When our palm-sized quadcopter flies upside down, the pilot sees its belly and loses track of the nose. Design a part under the frame board that shows heading from the side at 10 m.

Take the centre of the board's underside as datum, y to the nose. Two 1.4 x 6 mm screws come up from below at (±10.4, 0). They pass through your part and the 1.2 mm board, and need at least 3.8 mm left for the piece above. A 1.3 mm locating hole is at (0, 3). Components and leads need 3 mm below the board, except within 7 mm of y = 0.

The floor is 23.6 mm down, and your part must clear it by 5 mm. Propellers of 50 mm diameter turn at (±31, ±31), 9 to 13 mm down. It will scrape the ground in bad landings, and every gram counts. We build 50,000 aircraft a year, one of these on each.

A thin plate on the centre line shows a full side view and stays over 5 mm from the propellers. I give it about 35 x 14 mm, with a sloping tail edge and a step toward the nose, so that the two ends can't be confused. Its lowest edge is 17.5 mm below the board, which leaves 6.1 mm to the floor.

It is moulded in white PA6, which is tough enough to scrape. The lower part is 1.1 mm thick, where it meets the ground. Above that, the panel is sunk to 0.7 mm inside a 0.8 mm rim to save mass.

The plate hangs 3.4 mm below the board on a short neck, clear of components. A cross bar lies against the board and takes both screws through 1.6 mm holes. It is only 0.9 mm thick at its ends, so about 3.9 mm of screw is left above the board. A 1 mm peg at y = 3 prevents fitting it backwards.

The model, in CadQuery:

```python
"""Belly fin. Heights are from the floor, so the board's underside is at z = 23.6."""

import cadquery as cq

BOARD_Z = 23.6
SCREW_X, SCREW_HOLE = 10.4, 1.6
PEG_D = 1
PEG_L = 1.1
FIN_PEG = (0, 3)
FIN = [(-18, 20.2), (-13.8, 6.1), (2, 6.1), (5.2, 11.9), (12.8, 12.4), (17, 19.3), (16.2, 20.2)]
FIN_T, FIN_PANEL_T, FIN_RIM, FIN_LINE = 1.1, 0.7, 0.8, 11
FIN_NECK = (-4, -1.6, 4, 6.4)  # y of its foot, top, top, foot
BAR_W, BAR_T, BAR_END = 3.4, 0.9, 12.1


top, bar_z = FIN[0][1], BOARD_Z - BAR_T
board = cq.Workplane("XY", origin=(0, 0, BOARD_Z))

fin = (
    cq.Workplane("YZ")
    .polyline([*FIN, *zip(FIN_NECK[::-1], (top, BOARD_Z, BOARD_Z, top))])
    .close()
    .extrude(FIN_T / 2, both=True)
    .edges("|X and (not >Z)")
    .fillet(0.9)
)

# the upper panel is sunk inside a rim
recess = (
    cq.Workplane("YZ", origin=(FIN_PANEL_T / 2, 0, 0))
    .polyline(FIN)
    .close()
    .offset2D(-FIN_RIM, "intersection")
    .extrude(FIN_T)
    .intersect(cq.Workplane("XY", origin=(0, 0, FIN_LINE)).box(60, 60, 30, centered=(True, True, False)))
)
fin = fin.cut(recess).cut(recess.mirror("YZ"))

# cross bar
bar = (
    cq.Workplane("YZ", origin=(0, 0, bar_z + BAR_T / 2))
    .rect(BAR_W + 0.4, BAR_T + 0.4)
    .workplane(offset=BAR_END)
    .center(0, 0.1)
    .rect(BAR_W, BAR_T + 0.2)
    .loft(ruled=True)
    .edges("|Z and >X")
    .fillet(1.2)
    .cut(board.box(60, 60, 5, centered=(True, True, False)))
)
fin = fin.union(bar).union(bar.mirror("YZ"))

fin = (
    fin.copyWorkplane(cq.Workplane("XY", origin=(0, 0, BOARD_Z)))
    .moveTo(*FIN_PEG)
    .circle(PEG_D / 2)
    .extrude(PEG_L, taper=3)
    .pushPoints([(SCREW_X, 0), (-SCREW_X, 0)])
    .hole(SCREW_HOLE, 2 * BAR_T)
)

result = fin
```
